- Last gear of a floor robot's brush drive. It turns the brushroll, which the owner pulls out sideways for cleaning.
- Driven by a 13-tooth nylon pinion of module 0.8 with a profile shift of +0.3, on a centre distance of 16.4 mm. The roll must turn at 13/28 of its speed, about 1,100 rpm.
- Datum: the case's inner face toward the roll, heights along the axis.
- Bearing 6801 (12 × 21 × 5 mm) at 1 to 6. Pinion teeth at 6.3 to 11.7. A stop on the cover at 11.7.
- The roll's end enters from below: an 8 mm journal up to 3.5, then a 5.5 mm square up to 8.5.
- Torque 0.056 N m, at most 0.19 N m. Fine dust, greased once.
- 300,000 a year.

The speed ratio asks for 28 teeth, with a shift of −0.3 to keep the centre distance. At peak torque the teeth carry 0.19 / 0.0112 = 17 N. The teeth are 5 mm wide, 1.8 mm high and 1.2 mm thick at the root, so at worst, with all the force on one tip, they bend with 6 × 17 × 1.8 / (5 × 1.2²) = 25.5 MPa. Acetal yields at some 65 MPa, so moulded acetal is enough, and it runs well on a nylon pinion.

Gear, bearing journal and drive socket are one piece. The hub, 12.06 mm across, is a light fit in the bearing, and a 14 mm collar rests against the inner ring.

Inside, an 8.2 mm bore with a lead-in first catches the roll's square end, then centres its journal. The 5.7 mm square takes the torque. The owner can thus find the socket by feel. If the square ran right through to 11.3, dust and hair could pass from the brush into the greased gears, most of all while the roll is out. So it ends blind at 9: that clears the roll's end by 0.5 mm and leaves a floor of 2.3 mm.

A ring groove 2.5 mm deep leaves 1.8 mm under the teeth, so that thick plastic doesn't sink and spoil their form. The cover's stop is 0.4 mm away.

CAD program (build123d, mm):

```python
"""Roll gear. Its hub runs in bearing 6801 and takes the roll's square end; drawn at its height in the case."""

import math
from build123d import *

DRAFT = 1.0
WHEEL_STAGES = ((0.5, 13, 50), (0.6, 14, 56), (0.8, 13, 48))  # module, pinion, wheel
SHIFT = 0.3
BACKLASH = 0.15
ROLL_JOURNAL, ROLL_SQUARE = 8.0, 5.5  # the roll's end: diameter of its journal, side of its square
BRUSH_STAGES = (WHEEL_STAGES[1], (0.8, 13, 28))


def polar(r, angle, at=(0, 0)):
    return at[0] + r * math.cos(math.radians(angle)), at[1] + r * math.sin(math.radians(angle))


def slope(height, draft=DRAFT):
    return height * math.tan(math.radians(draft))


def facing_up(wire):
    face = Face(wire)
    return face if face.normal_at().Z > 0 else -face


def poly(points, r=0):
    face = facing_up(Wire.make_polygon([(*p, 0) for p in points]))
    return facing_up(face.fillet_2d(r, face.vertices()).outer_wire()) if r else face


def rect(x0, x1, y0, y1, r=0):
    (x0, x1), (y0, y1) = sorted((x0, x1)), sorted((y0, y1))
    return poly([(x0, y0), (x1, y0), (x1, y1), (x0, y1)], r)


def pad(at, length, width, r=0, angle=0):
    """A rectangle about a point."""
    return rect(-length / 2, length / 2, -width / 2, width / 2, r).moved(Location((*at, 0), angle))


def path(*points):
    """A closed outline. A point in a list lies on an arc between its neighbours."""
    spots, edges = [*points, points[0]], []
    for k, spot in enumerate(spots[1:], 1):
        if isinstance(spots[k - 1], list):
            edges.append(Edge.make_three_point_arc(spots[k - 2], tuple(spots[k - 1]), spot))
        elif not isinstance(spot, list):
            edges.append(Edge.make_line(spots[k - 1], spot))
    return facing_up(Wire(edges))


def prism(outline, z0, z1, draft=DRAFT):
    """The outline at z0, narrowing toward z1; a negative draft widens it."""
    start = Plane((0, 0, z0), (1, 0, 0), (0, 0, 1 if z1 > z0 else -1))
    solid = Solid.extrude(outline.moved(Location((0, 0, z0))), (0, 0, z1 - z0))
    return solid.draft([f for f in solid.faces() if abs(f.normal_at().Z) < 0.5], start, draft) if draft else solid


def post(at, d, z0, z1, draft=DRAFT):
    """A round of diameter d at z0, narrowing toward z1; a negative draft widens it."""
    start, high = Plane((*at, z0), (1, 0, 0), (0, 0, 1 if z1 > z0 else -1)), abs(z1 - z0)
    return Solid.make_cone(d / 2, d / 2 - slope(high, draft), high, start) if draft else Solid.make_cylinder(d / 2, high, start)


def pin(at, d, z0, z1):
    return post(at, d, z0, z1, 0)


ORIGIN = (0.0, 0.0)


def flat(shapes):
    return [s for item in shapes for s in (item if isinstance(item, list) else [item])]


def join(*shapes):
    add(flat(shapes))


def cut(*shapes):
    add(flat(shapes), mode=Mode.SUBTRACT)


def lead_in(at, d, z, way, size=0.4):
    """The chamfer at the mouth of a bore that runs from z upward (way 1) or downward (-1)."""
    return post(at, d + 2 * size + 0.2, z - 0.1 * way, z + (size + 0.05) * way, 45)


def gear_outline(module, teeth, shift):
    """Involute teeth of 20 degrees, one of them on +x."""
    r, pressure = module * teeth / 2, math.radians(20)
    base, tip, root = r * math.cos(pressure), r + module * (1 + shift), r - module * (1.25 - shift)
    involute = lambda a: math.tan(a) - a
    half = lambda radius: math.degrees((math.pi / 2 + 2 * shift * math.tan(pressure) - BACKLASH / 2) / teeth
                                       + involute(pressure) - involute(math.acos(min(base / radius, 1))))
    start = max(base, root)
    middle, points = (start + tip) / 2, []
    for k in range(teeth):
        flank = lambda s: [polar(root, 360 * k / teeth + s * half(start))] * (root < base - 0.02) + [
            polar(start, 360 * k / teeth + s * half(start)), list(polar(middle, 360 * k / teeth + s * half(middle))), polar(tip, 360 * k / teeth + s * half(tip))]
        points += flank(-1) + flank(1)[::-1]
    return path(*points)


def wheel_teeth(stage, z0, z1):
    return prism(gear_outline(stage[0], stage[2], -SHIFT), z0, z1, 0)


def web_pocket(stage, hub_d, z0, z1):
    """Cores a wheel out between its hub and its rim."""
    return post(ORIGIN, stage[0] * (stage[2] - 2.5 - 2 * SHIFT) - 3.6, z0, z1, 3) - post(ORIGIN, hub_d, z0, z1, -3)


def square(side):
    return pad(ORIGIN, side, side, 0.6)


BRUSH_GEAR_Z = 6.3
ROLL_POCKET = (BRUSH_STAGES[1], 11, BRUSH_GEAR_Z + 5, BRUSH_GEAR_Z + 2.5)

top = BRUSH_GEAR_Z + 5
with BuildPart() as gear:
    join(wheel_teeth(BRUSH_STAGES[1], BRUSH_GEAR_Z, top), pin(ORIGIN, 14, 6, BRUSH_GEAR_Z), pin(ORIGIN, 12.06, 0.6, 6))
    cut(web_pocket(*ROLL_POCKET), pin(ORIGIN, ROLL_JOURNAL + 0.2, 0, 3.7), prism(square(ROLL_SQUARE + 0.2), 3.7, 9, 0),  # the socket ends blind, to keep dust and hair out of the gears
        lead_in(ORIGIN, ROLL_JOURNAL + 0.2, 0.6, 1))

result = gear.part
```
